- Grips the strength member of one cable in a splice box, so that pull bypasses the fibres.
- Datum: top face of a 4 mm steel plate, on the post's axis.
- The plate has a 5.5 mm hole. An M5 lock nut, at most 6.2 high, goes on from below.
- The strength member, a straight rod of 3 mm, arrives horizontally with its axis 10 mm above the plate.
- An M5 × 12 pan-head screw, turned from above, clamps it.
- Load: 1,000 N along the rod.
- The nearest other post is 22 mm away; a spanner must hold this one while the nut is tightened.
- Damp air, −40 to +65 °C.
- 180,000 a year, from our bar-turning shop.

Hexagon bar brings its own spanner flats, so the post is sawn from 10 mm brass bar, turned, cross drilled and tapped. Brass cuts fast and resists damp.

The 5 mm cross hole has its floor at 8.5 mm, which puts a 3 mm rod's axis at exactly 10. The tapped hole from the top stops 1 mm above that floor. Its 4.2 mm drill may go only 10 mm deep at full width, since its point reaches 1.3 mm further and the floor lies at 11.5. The floor stays whole as the anvil on which the screw presses the rod. Above the cross hole 6.5 mm of thread remain.

The M5 stud is 12 long: 4 for the plate, up to 6.2 for the nut and at least 1.8 to spare. A relief 3.9 across lets the hexagon seat flat. It is also the weakest section. The pull tips the post about its flat, 5 mm from the axis, so the stud sees 1,000 × 10 / 5 = 2,000 N, or 167 MPa of tension. The pull also shears it with 1,000 N, or 84 MPa, and together they count as √(167² + 3 × 84²) = 221 MPa. Soft brass yields below that, so the bar must be hard drawn, with a yield strength of at least 300 MPa. A pull test must confirm this and the screw's grip.

The part in CadQuery (millimetres):

```python
"""Clamp post. From hexagon bar. The cable's strength member goes through the cross hole, and an M5 screw presses it on the hole's floor."""

import math

import cadquery as cq

BOLT_D = 5
POST_AF = 10
POST_H = 20
POST_BORE = 5
POST_BORE_Z = 11
POST_THREAD = 10.5
STUD_L = 12
RELIEF_D = 3.9
RELIEF_W = 1.5
CHAMFER = 0.6

stud = BOLT_D / 2
threaded_stud = (
    cq.Workplane("XZ")
    .polyline([
        (0, -STUD_L),
        (stud - CHAMFER, -STUD_L),
        (stud, CHAMFER - STUD_L),
        (stud, -RELIEF_W),
        (RELIEF_D / 2, -RELIEF_W),
        (RELIEF_D / 2, 0),
        (0, 0),
    ])
    .close()
    .revolve(360, (0, 0, 0), (0, 1, 0))
)
cross_hole = (
    cq.Workplane("XZ", origin=(0, 0, POST_BORE_Z))
    .circle(POST_BORE / 2)
    .extrude(POST_AF, both=True)
)

post = (
    cq.Workplane("XY")
    .polygon(6, POST_AF / math.cos(math.pi / 6))
    .extrude(POST_H)
    .union(threaded_stud)
    .faces(">Z")
    .workplane()
    .hole(BOLT_D, POST_THREAD)
    .cut(cross_hole)
)

result = post
```
